Behind a welding robot's elbow, a heavy cable comes up from the floor and passes over a sheet steel tray. This part extends the tray backward and carries the cleat that grips the cable. Measure from the tray's rear edge and its top face.

- Tray: 3 mm mild steel. Its top is free for 40 mm ahead of the edge and 28 mm either side of the cable's line.
- Cleat: foot 30 mm long and 42 mm wide, two M5 screws 28 mm apart across the cable, nuts beneath.
- The centre of the cleat's seat lies 55 mm behind the edge and 17.4 mm below the tray's top. The seat falls 22° to the rear.
- The swinging cable pulls with up to 100 N square to the seat.
- Spatter and dust; 1,500 a year.

The pull bends the part most at the tray's edge. With 100 N at 58 mm and a section 48 mm wide and 3 mm thick, the stress is 5,800 / 72 = 81 MPa, so ordinary DC01 sheet is enough and the thickness matches the tray's.

It is a laser-cut strip with a single 22° fold, 4 mm behind the edge, so that the bend stays off the tray. Ahead of the fold it lies flat and overlaps the tray by 30 mm, which gives length for welds along both sides. Welding suits a joint that nobody needs to open, and the two are then painted together. Behind the fold the strip runs 76 mm. The cleat sits 54 mm along it, with 7 mm left beyond its foot and 3 mm on either side. Two 5.5 mm holes take its screws.

The part in CadQuery (millimetres):

```python
"""Tray tail. x = 0 is the fold, 4 mm behind the tray's rear edge, and +x looks ahead; z = 0 is the tray's top."""

import math
import cadquery as cq

CLEARANCE = {3: 3.4, 4: 4.5, 5: 5.5, 6: 6.6, 8: 9, 10: 11, 12: 13.5}  # ISO 273 medium


def polar(r, angle):
    return r * math.cos(math.radians(angle)), r * math.sin(math.radians(angle))


PLATE_T = 3
BEND_R = 3
TAIL_W, TAIL_LAP, TAIL_L, TAIL_BEND = 48, 34, 76, 22
CLEAT_AT = 54
CLEAT_SPOTS = [(0, -14), (0, 14)]
TAIL_SLOPE = cq.Plane(cq.Location((0, 0, 0), (0, 1, 0), -TAIL_BEND) * cq.Location((-CLEAT_AT, 0, PLATE_T)))

tip, up = polar(-TAIL_L, TAIL_BEND), polar(PLATE_T, 90 + TAIL_BEND)
knee = -PLATE_T * math.tan(math.radians(TAIL_BEND / 2))
tail = (
    cq.Workplane("XZ")
    .polyline([(TAIL_LAP, 0), (TAIL_LAP, PLATE_T), (knee, PLATE_T), (tip[0] + up[0], tip[1] + up[1]), tip, (0, 0)])
    .close()
    .extrude(TAIL_W / 2, both=True)
    .edges(cq.selectors.NearestToPointSelector((knee, 0, PLATE_T)))
    .fillet(BEND_R + PLATE_T)
    .edges(cq.selectors.NearestToPointSelector((0, 0, 0)))
    .fillet(BEND_R)
    .copyWorkplane(cq.Workplane(TAIL_SLOPE))
    .pushPoints(CLEAT_SPOTS)
    .hole(CLEARANCE[5])
)

result = tail
```
